A light show aircraft finds its place by satellite. Its antenna is a self-adhesive ceramic patch, 25 by 25 by 6 mm and 11 g, which needs a conducting surface beneath it that reaches at least 5 mm beyond it on every side. Design that surface, which also carries the patch.

From the patch's centre:
- four plastic masts, 4.4 mm across, stand at (±19.4, ±9) mm and take 2.2 mm tapping screws from above;
- the patch's coaxial lead leaves downward at (0, −4) mm;
- the shell and the battery leave room for 60 by 44 mm.

The aircraft is over its mass target, so a gram or two is all that can be spared. The place is dry but for damp air. Yearly need: 2,000.

A flat conducting sheet does both jobs. Aluminium 5052-H32 is light, conducts well and bears damp air without a coating. I laser-cut it, since 2,000 plain plates a year don't call for a press tool.

The plate is 46 by 36 mm. It reaches 10.5 mm beyond the patch on two sides and 5.5 mm on the other two. The longer side also covers the masts, whose screws stand clear of the patch: their axes lie 6.9 mm outside its edge.

At 0.3 mm thick it weighs 46 × 36 × 0.3 mm³ × 0.0027 g/mm³ = 1.3 g. Four 2.4 mm holes clear the screws, and a 4 mm hole at (0, −4) lets the lead through. The corners are rounded by 6 mm.

The model, in CadQuery:

```python
"""Ground plane."""

import cadquery as cq

CORNERS = [("front left", -1, -1), ("front right", 1, -1), ("rear right", 1, 1), ("rear left", -1, 1)]
TAPPING_HOLE_D = 2.4
BEAM_X = 19.4
GROUND = (46, 36)
GROUND_T = 0.3
MAST_PITCH = 18
FEED_Y = -4


def four(x, y):
    return [(sx * x, sy * y) for _, sx, sy in CORNERS]


GROUND_SCREWS = four(BEAM_X, MAST_PITCH / 2)

plane = (
    cq.Workplane("XY")
    .rect(*GROUND)
    .extrude(GROUND_T)
    .edges("|Z")
    .fillet(6)
)
plane = plane.cut(
    cq.Workplane("XY").pushPoints(GROUND_SCREWS).circle(TAPPING_HOLE_D / 2).extrude(GROUND_T)
)
plane = plane.cut(
    cq.Workplane("XY").center(0, FEED_Y).circle(2).extrude(GROUND_T)  # for the feed
)

result = plane
```
